- The arm's half of a pull-apart coupling on a drone, for the front right corner only. Datum: the face where it meets the body's socket.
- Inward: a bore of 35 H7, 42 mm deep, hollowed out between 7.5 and 23.5 mm from the face. Two 2.5 mm pins point into it 27 mm from the face, one straight below and one 70 degrees anticlockwise from it, seen from the motor. They must align the arm before its contacts meet, 6.5 mm before home.
- Outward: bonded into a tube of 36.4 mm bore, with four radial M3 screws and a 2 mm dowel 20 mm from the face. The dowel is straight below, midway between two screws.
- A collar pulls it home. The collar's M46 x 1.5 thread must pass over it from outside, and its 38.8 mm lip presses 3 mm from the face.
- A connector in a 32.4 mm round carrier sits inside; its leads run on into the tube. A round lug on the carrier, 2.35 mm across and 23.3 mm from the face, points straight down and keeps it from turning.
- Sealed by an O-ring, 32 x 1.5.
- Load: 59 N at 265 mm. 150 a year.

Bending is 59 N x 265 mm = 15.6 N m, on a joint that slides at every packing. I turn it from 7075-T6 and anodise it.

The pilot is 34.95 mm across and 40 mm long, so it guides before anything else meets. Its bore is 32.6 mm for the carrier, but steps in to 29.8 mm under the O-ring groove, which would otherwise cut through the wall. Both sections see about 16 MPa.

A 43.5 mm flange, 3 mm thick, passes the collar's thread yet catches its lip. The 36.1 mm seat beyond it leaves 0.15 mm of glue in the tube. It is hollowed except for a band under the screws.

Two notches start at the pilot's tip, flared to 7 mm. The lower one, 2.55 mm wide, fits its pin closely: it starts to turn the motor upright about 14 mm before home and has it there by 8 mm. Its root, 18 mm from the tip, also holds the carrier's lug. The one at 70 degrees is 3 mm wide, since it only has to admit its pin.

The model, in CadQuery:

```python
"""Front right plug. The face that meets the socket is at z = 0; z points out along the arm, and x points down."""

import math

import cadquery as cq

ROUND_GLUE = 0.15
PIN_HOLE_D = 2.02
COUPLING_AT = 335
PILOT_D, PILOT_L, PILOT_PLAY = 35, 40, 0.05  # 35 H7
PLUG_FLANGE_D, PLUG_FLANGE_T, PLUG_END = 43.5, 3, 26
PLUG_BORE_D, PLUG_STEP, PILOT_BORE_D = 29.8, 7.5, 32.6
PLUG_RECESS_D, PLUG_RECESS, PLUG_BAND = 34.1, (2, 16.5), 23.5  # the plug is thick only under its screws and its seal
SEAL_AT = 5
SEAL_GROOVE_D = 32.6
SEAL_GROOVE_W = 2
CODE_ANGLES = (70, 90, 110, 160)  # from the key pin underneath to the code pin: each arm goes in at its own corner only
KEY_NOTCH, CODE_NOTCH, NOTCH_FLARE, NOTCH_FLARE_L = (2.55, 18), (3, 15), 7, 5  # width and length
ARM_SCREW_AT = 355
TUBE_PIN_AT = ARM_SCREW_AT
RADIAL_SCREW_ANGLES = (45, 135, 225, 315)
CHAMFER = 0.5
TUBE_D = 38
TUBE_WALL = 0.8
PLUG_SEAT_D = TUBE_D - 2 * (TUBE_WALL + ROUND_GLUE)


def spoke(along, radius, angle=0):
    """A workplane beside the z axis, its own z pointing out and its x along the arm."""
    c, s = math.cos(math.radians(angle)), math.sin(math.radians(angle))
    return cq.Workplane(cq.Plane(origin=(radius * c, radius * s, along), xDir=(0, 0, 1), normal=(c, s, 0)))


def pilot_notch(angle, width, length):
    """A flared notch; x runs from the pilot's tip toward the flange."""
    return (
        spoke(-PILOT_L, PILOT_D / 2, angle)
        .slot2D(2 * length, width)
        .extrude(-3)
        .polyline([(-1, -NOTCH_FLARE / 2), (0, -NOTCH_FLARE / 2), (NOTCH_FLARE_L, -width / 2), (NOTCH_FLARE_L, width / 2), (0, NOTCH_FLARE / 2), (-1, NOTCH_FLARE / 2)])
        .close()
        .extrude(-3)
    )


code_angle = CODE_ANGLES[0]

pilot, seat, groove = (PILOT_D - PILOT_PLAY) / 2, PLUG_SEAT_D / 2, SEAL_GROOVE_D / 2
near, far, bore, recess = SEAL_GROOVE_W / 2 - SEAL_AT, -SEAL_GROOVE_W / 2 - SEAL_AT, PLUG_BORE_D / 2, PLUG_RECESS_D / 2
plug = (
    cq.Workplane("XZ")
    .polyline([
        (PILOT_BORE_D / 2, -PILOT_L), (pilot - CHAMFER, -PILOT_L), (pilot, 3 * CHAMFER - PILOT_L), (pilot, far), (groove, far), (groove, near), (pilot, near), (pilot, 0),
        (PLUG_FLANGE_D / 2, 0), (PLUG_FLANGE_D / 2, PLUG_FLANGE_T), (seat, PLUG_FLANGE_T), (seat, PLUG_END - CHAMFER), (seat - CHAMFER, PLUG_END),
        (recess, PLUG_END), (recess, PLUG_BAND), (bore + CHAMFER, PLUG_BAND), (bore, PLUG_BAND - CHAMFER), (bore, PLUG_RECESS[1]), (recess, PLUG_RECESS[1]), (recess, PLUG_RECESS[0]), (bore, PLUG_RECESS[0]),
        (bore, -PLUG_STEP), (PILOT_BORE_D / 2, (PLUG_BORE_D - PILOT_BORE_D) / 2 - PLUG_STEP),
    ])
    .close()
    .revolve(360, (0, 0, 0), (0, 1, 0))
)
for angle in RADIAL_SCREW_ANGLES:
    plug = plug.cut(spoke(ARM_SCREW_AT - COUPLING_AT, seat, angle).circle(3 / 2).extrude(-5))
plug = plug.cut(spoke(TUBE_PIN_AT - COUPLING_AT, seat).circle(PIN_HOLE_D / 2).extrude(-5))
for angle, size in ((0, KEY_NOTCH), (code_angle, CODE_NOTCH)):
    plug = plug.cut(pilot_notch(angle, *size))

result = plug
```
